This is the lid of the cleaning opening in a hydraulic oil tank. It comes off when the workshop washes out the tank or changes the suction strainer, and it must seal again each time.

It sits on a welded ring, 136 mm outside and 96 mm in the bore, with six M6 threads evenly spaced on a 116 mm circle. A flat rubber gasket of the ring's size lies between them, 2 mm thick and squeezed to 1.7. The tank is vented, and pressure inside stays below 0.1 bar. Outside there is dust and some spray water, behind a body cover. One a machine, 150 a year.

Pressure hardly matters here: 0.1 bar over the 116 mm screw circle is 106 N, or 18 N a screw. What counts is that the lid presses the gasket evenly between screws 58 mm apart, and stays flat after many removals.

A flat disc of 3.04 mm mild steel does that. Its stress under the tank's pressure is about 5 MPa, so the thickness is there for stiffness and handling. A dished lid would gain nothing at this load and would need a forming tool.

The disc is laser-cut to 136 mm, flush with the ring, so the whole gasket is covered and no edge sticks out. Six holes of 6.6 mm give the M6 screws 0.6 mm of play. It is the same on both faces and fits in any of six positions, so it cannot go on wrongly.

CAD program (build123d, mm):

```python
"""Cleaning cover."""

import math
from build123d import *

T3 = 3.04
CLEAR = {3: 3.4, 4: 4.5, 5: 5.5, 6: 6.6, 8: 9, 10: 11, 12: 13.5, 16: 17.5}


def polar(r, angle, about=(0, 0)):
    return about[0] + r * math.cos(math.radians(angle)), about[1] + r * math.sin(math.radians(angle))


def ring_of(count, d, first=0):
    return [polar(d / 2, first + k * 360 / count) for k in range(count)]


MANHOLE = (96, 136)
MANHOLE_SCREWS = ring_of(6, 116)


def pad(sketch, start, end, plane=Plane.XY, mode=Mode.ADD):
    """Extrudes a sketch between two levels above a plane."""
    extrude(plane.offset(start) * sketch, amount=end - start, dir=plane.z_dir, mode=mode)


def rounds(centres, d, start, end, plane=Plane.XY, mode=Mode.ADD):
    """A round boss at each centre, between two levels above a plane."""
    with Locations([plane.location * Pos(c[0], c[1], (start + end) / 2) for c in centres]):
        Cylinder(d / 2, abs(end - start), mode=mode)


def holes(centres, d, start, end, plane=Plane.XY):
    rounds(centres, d, start, end, plane, Mode.SUBTRACT)


def plate(sketch, t, *drilled):
    """A flat piece; each further argument is (centres, diameter)."""
    with BuildPart() as part:
        pad(sketch, 0, t)
        for centres, d in drilled:
            holes(centres, d, 0, t)
    return part.part


def disc(d):
    return Face(Wire.make_circle(d / 2))


result = plate(disc(MANHOLE[1]), T3, (MANHOLE_SCREWS, CLEAR[6]))
```
